In a tipping gear, 2,000 a year, this crank turns a gearbox's rotation into the pull of a link. The output shaft is 12 mm in diameter and 25 mm long with a 4 mm key, and gives 6.4 N m rated and 13 N m at peak in both directions. Measured from the gearbox flange, a frame wall ends at 3 mm and the link's bush begins at 16.1 mm; the link turns on an 8 mm shoulder screw with an 11 mm M6 thread, of which 2.6 mm is a plain neck, at a radius of 17.5 mm.

The key decides the material. At peak it pushes with 13 / 0.006 = 2,170 N on about 1.5 x 10 mm of keyway wall, or 145 MPa, which C45 bears and aluminium would not for long under reversing load.

A 10 mm plate fills the space well. It leaves 7.4 mm of thread for the shoulder screw, whose tip comes out 1 mm at the back, inside the 2.9 mm gap to the frame.

The outline is two rounds joined by tangents, 26 mm at the shaft and 16 mm at the pin, so it can be laser cut. The keyway lies opposite the pin, which keeps 8.5 mm of steel between bore and thread. An M4 set screw over the key holds the crank along the shaft. Bore, keyway and threads are finished after cutting.

CAD program (CadQuery, mm):

```python
"""Crank. The keyway and its set screw lie toward +X, the pin toward -X.

The origin is on the shaft's axis in the back face, 5.9 mm from the gearbox flange; Z points away from the gearbox.
"""

import math
import cadquery as cq

LEAD_IN = 0.4  # chamfer at the mouth of fitted and tapped holes
AXLE_D = 12
KEY_W = 4
KEYWAY_R = 7.8
TILT = 50
TAIL_L = 40
OVERTRAVEL = 2  # the crank could swing the load so many degrees past its rest: it lands there with nothing to set
CRANK_PIN_M = 6
CRANK_R, CRANK_T, CRANK_HUB_D, CRANK_END_D = TAIL_L * math.sin(math.radians((TILT + OVERTRAVEL) / 2)), 10, 26, 16
GEARBOX_SHAFT_D = 12


def led_hole(part, mouth, diameter, depth):
    """A fitted or tapped hole with a lead-in chamfer."""
    return part.copyWorkplane(mouth).cskHole(diameter, diameter + 2 * LEAD_IN, 90, depth)


def link_outline(big_d, small_d, length):
    """Two round ends joined by their tangents, the small one on +X."""
    lean = math.asin((big_d - small_d) / 2 / length)
    touches = [(x + d / 2 * math.sin(lean), side * d / 2 * math.cos(lean)) for x, d, side in ((0, big_d, -1), (length, small_d, -1), (length, small_d, 1), (0, big_d, 1))]
    return (
        cq.Workplane("XY")
        .moveTo(*touches[0])
        .lineTo(*touches[1])
        .threePointArc((length + small_d / 2, 0), touches[2])
        .lineTo(*touches[3])
        .threePointArc((-big_d / 2, 0), touches[0])
        .close()
    )


crank = link_outline(CRANK_HUB_D, CRANK_END_D, CRANK_R).extrude(CRANK_T).rotate((0, 0, 0), (0, 0, 1), 180)
crank = led_hole(crank, cq.Workplane("YX"), GEARBOX_SHAFT_D, CRANK_T)
crank = crank.cut(cq.Workplane("XY").box(KEYWAY_R, KEY_W, CRANK_T, centered=(False, True, False)))
crank = led_hole(crank, cq.Workplane("XY", origin=(-CRANK_R, 0, CRANK_T)), CRANK_PIN_M, CRANK_T)
crank = crank.copyWorkplane(cq.Workplane("YZ", origin=(CRANK_HUB_D / 2, 0, CRANK_T / 2))).hole(4, CRANK_HUB_D / 2 - AXLE_D / 2)

result = crank
```
